The housing joins a customer's servo to a ball screw axis and holds the screw's thrust bearings. Positions: x from the centre, z from the bed, depth from the rail's end face toward the motor.

- Rail, 21 high: M4 threads at x ±25.5, z 5.5 and 16; 3 mm dowels at x ±19, z 3.5, 4 proud.
- Screw axis: z 23. Bearing pair: 22 outside, depth 1 to 15. Spacer: 11.5 outside, depth 15 to 18. Locknut to depth 24.5, shaft end at 35.5.
- Bearing retainer: M3 at x ±14, z 18.5 and 27.5.
- Motor: pilot 30 H8; M4 at 45° and M3 at 30° on a 40 circle. Couplings up to 25 across, tightened in place.
- Two 8 mm buffers at x ±15, z 10.9; together they stop 30 kg from 500 mm/s in about 4.2 mm.
- Cover: two M3, 24 apart, z 44.5, depth 7.
- Thrust 540 N either way; motor torque 0.95 N m.
- Room: 95 long, 70 wide; only the rail touches the bed.
- 1,500 a year.

Three zones make up the 59 mm length: a 17 mm bearing wall, a 33 mm coupling window and a 9 mm motor wall. A floor bridge 34 wide and two roof strips join the walls. The sides between them are open, so the rail screws can be put in there. Four 5 mm holes in the motor wall let a straight key reach them.

A 29 mm trough clears a 25 mm coupling by 2 mm all round. The bearing seat ends in a shoulder 2 mm wide that touches only the outer ring.

Thrust acts above all four rail screws. Tilting about the lower edge, 540 N loads each upper screw with about 355 N. At 2.5 N m an M4 already clamps with about 3,100 N, so the joint stays shut. A stop on the buffers pulls harder: 3.75 J taken up in 4.2 mm peaks at about 1,800 N if the force rises evenly. It acts midway between the two rows of screws, so each takes about 450 N, and the joint stays shut then too.

6061 is milled from billet and anodised with the fits masked. The dowel holes are reamed in the same set-up as the seat, which puts the bearings on the screw's line. The underside is 0.5 mm clear of the bed.

CAD program (FreeCAD, mm):

```python
"""Motor housing."""

import math
import FreeCAD as App
import Part
from FreeCAD import Vector

M2_5, M3, M4, M5 = 2.5, 3, 4, 5
PITCH = {M2_5: 0.45, M3: 0.5, M4: 0.7, M5: 0.8}
CLEAR = {M3: 3.4, M4: 4.5, M5: 5.5}
DRILL_POINT = 140
LEAD_IN, THREAD_LEAD_IN = 0.3, 0.2
EDGE = 0.5
END_SCREW_X = 25.5
END_SCREW_Z = (5.5, 16)
DOWEL_D, DOWEL_L, DOWEL_X, DOWEL_Z = 3, 10, 19, 3.5  # ISO 8734
DOWEL_IN = 6
DOWEL_ROOM = 1
DOWEL_SLIP = 0.02  # reamed with each housing's bearing seat, so the dowels put it on the nut's axis
AXIS_Z = 23
FIXED_D = 22
FIXED_W = 7
RETAINER_BORE = 12.5
RETAINER_SCREWS = (28, 9)
RETAINER_DEEP = 8
SPIGOT_IN = 1
SPIGOT_BORE = 18
SEAT_RELIEF = 0.5  # clears the inner ring; the wall behind it runs close round the spacer and keeps the grease in
SEAT_END = -SPIGOT_IN - 2 * FIXED_W
END_W, END_FOOT, END_TOP = 59.6, 0.5, 44.5
HOUSING_L, FLANGE_T, BEARING_WALL, MOTOR_WALL = 59, 10, 17, 9
WINDOW_W, ROOF, SIDE_R = 40.5, 8, 3
WINDOW_R = 1.3  # the cutter leaves the window's corners round
BRIDGE_W, BRIDGE_TOP, TROUGH_D = 34, 13, 29
PILOT_D, MOTOR_CIRCLE, MOTOR_ANGLES = 30, 40, {M4: 45, M3: 30}  # motor face of the series: pilot 30 H8, M4 and M3 on PCD 40
MOTOR_RUN_OUT = 2  # pitches that the taps go past the wall
ACCESS_D = 5
COVER_HOLES, COVER_Y, COVER_DEEP, COVER_SINK = 24, 7, 6, 0.9  # M3, for the optional cover
BUFFER_D = 7.5
BUFFER_IN = 4
BUFFER_X = 15
BUFFER_Z = 10.9
SIDES = (-1, 1)
END_SCREWS = [(s * END_SCREW_X, z) for s in SIDES for z in END_SCREW_Z]
DOWELS = [(s * DOWEL_X, DOWEL_Z) for s in SIDES]
BUFFERS = [(s * BUFFER_X, BUFFER_Z) for s in SIDES]
RETAINER_HOLES = [(s * RETAINER_SCREWS[0] / 2, AXIS_Z + t * RETAINER_SCREWS[1] / 2) for s in SIDES for t in SIDES]
MOTOR_HOLES = {d: [(s * MOTOR_CIRCLE / 2 * math.cos(math.radians(a)), AXIS_Z + t * MOTOR_CIRCLE / 2 * math.sin(math.radians(a))) for s in SIDES for t in SIDES] for d, a in MOTOR_ANGLES.items()}


def facing(y, way, points):
    """Places (x, z) on the face at y, with their z axes along way * y."""
    return [App.Placement(Vector(x, y, z), App.Rotation(Vector(1, 0, 0), -90 * way)) for x, z in points]


def turned(outline):
    """A solid of revolution about z from its (radius, z) outline."""
    points = [Vector(r, 0, z) for r, z in outline]
    face = Part.Face(Part.makePolygon(points + points[:1]))
    return face.revolve(Vector(0, 0, 0), Vector(0, 0, 1), 360)


def point_length(d, angle=DRILL_POINT):
    return d / 2 / math.tan(math.radians(angle / 2))


def bored(d, depth, lead=LEAD_IN, point=False):
    """A hole down from z = 0 with a lead-in, ending flat or in the drill's point."""
    return turned([(0, -depth - point * point_length(d)), (d / 2, -depth), (d / 2, -lead), (d / 2 + lead, 0), (0, 0)])


def tapped(d, depth, lead=THREAD_LEAD_IN):
    """A blind thread down from z = 0; the tap drill goes three pitches further."""
    core, end = d - PITCH[d], depth + 3 * PITCH[d]
    return turned([(0, -end - point_length(core)), (core / 2, -end), (core / 2, -depth), (d / 2, -depth), (d / 2, -lead), (d / 2 + lead, 0), (0, 0)])


def plain(d, depth):
    """A plain cylinder down from z = 0."""
    return Part.makeCylinder(d / 2, depth, Vector(0, 0, -depth))


def cut_at(body, places, tool):
    """The body with the tool cut out at each place."""
    return body.cut([tool.transformed(place.toMatrix()) for place in places])


window_l = HOUSING_L - BEARING_WALL - MOTOR_WALL
side_l = HOUSING_L - FLANGE_T - MOTOR_WALL

housing = Part.makeBox(END_W, HOUSING_L, END_TOP - END_FOOT, Vector(-END_W / 2, -HOUSING_L, END_FOOT))
# all edges but those of the foot
housing = housing.makeChamfer(EDGE, [e for e in housing.Edges if e.CenterOfMass.z > END_FOOT + 0.1])

# coupling window
window = Part.makeBox(WINDOW_W, window_l, END_TOP, Vector(-WINDOW_W / 2, -BEARING_WALL - window_l, BRIDGE_TOP))
window = window.makeFillet(WINDOW_R, [e for e in window.Edges if e.BoundBox.ZLength > 1])
housing = housing.cut(window)
rim = [
    e for e in housing.Edges
    if e.CenterOfMass.z > END_TOP - 0.01
    and abs(e.CenterOfMass.x) < WINDOW_W / 2 + 0.1
    and abs(e.CenterOfMass.y + BEARING_WALL + window_l / 2) < window_l / 2 + 0.1
]
housing = housing.makeChamfer(EDGE, rim)

# open sides
side = Part.makeBox(END_W / 2, side_l, END_TOP, Vector(BRIDGE_W / 2, -FLANGE_T - side_l, -ROOF))
side = side.makeFillet(SIDE_R, [e for e in side.Edges if e.BoundBox.XLength > 1])
housing = housing.cut([side, side.mirror(Vector(0, 0, 0), Vector(1, 0, 0))])

motor_axis = facing(-HOUSING_L, -1, [(0, AXIS_Z)])
housing = cut_at(housing, motor_axis, bored(PILOT_D, MOTOR_WALL, EDGE))
housing = cut_at(housing, motor_axis, plain(TROUGH_D, HOUSING_L - BEARING_WALL))
for d, points in MOTOR_HOLES.items():
    housing = cut_at(housing, facing(-HOUSING_L, -1, points), tapped(d, MOTOR_WALL + MOTOR_RUN_OUT * PITCH[d]))
# a straight key reaches the rail screws
housing = cut_at(housing, facing(-HOUSING_L, -1, END_SCREWS), bored(ACCESS_D, MOTOR_WALL))

bearing_axis = facing(0, 1, [(0, AXIS_Z)])
housing = cut_at(housing, bearing_axis, bored(FIXED_D, -SEAT_END, EDGE))
housing = cut_at(housing, bearing_axis, plain(SPIGOT_BORE, SEAT_RELIEF - SEAT_END))
housing = cut_at(housing, bearing_axis, plain(RETAINER_BORE, BEARING_WALL))
housing = cut_at(housing, facing(0, 1, END_SCREWS), bored(CLEAR[M4], FLANGE_T))
housing = cut_at(housing, facing(0, 1, DOWELS), bored(DOWEL_D + DOWEL_SLIP, DOWEL_L - DOWEL_IN + DOWEL_ROOM, point=True))
housing = cut_at(housing, facing(0, 1, RETAINER_HOLES), tapped(M3, RETAINER_DEEP))
housing = cut_at(housing, facing(0, 1, BUFFERS), bored(BUFFER_D, BUFFER_IN))
cover_places = [App.Placement(Vector(s * COVER_HOLES / 2, -COVER_Y, END_TOP), App.Rotation()) for s in SIDES]
housing = cut_at(housing, cover_places, tapped(M3, COVER_DEEP, COVER_SINK))

result = housing.removeSplitter()
Part.show(result)
```
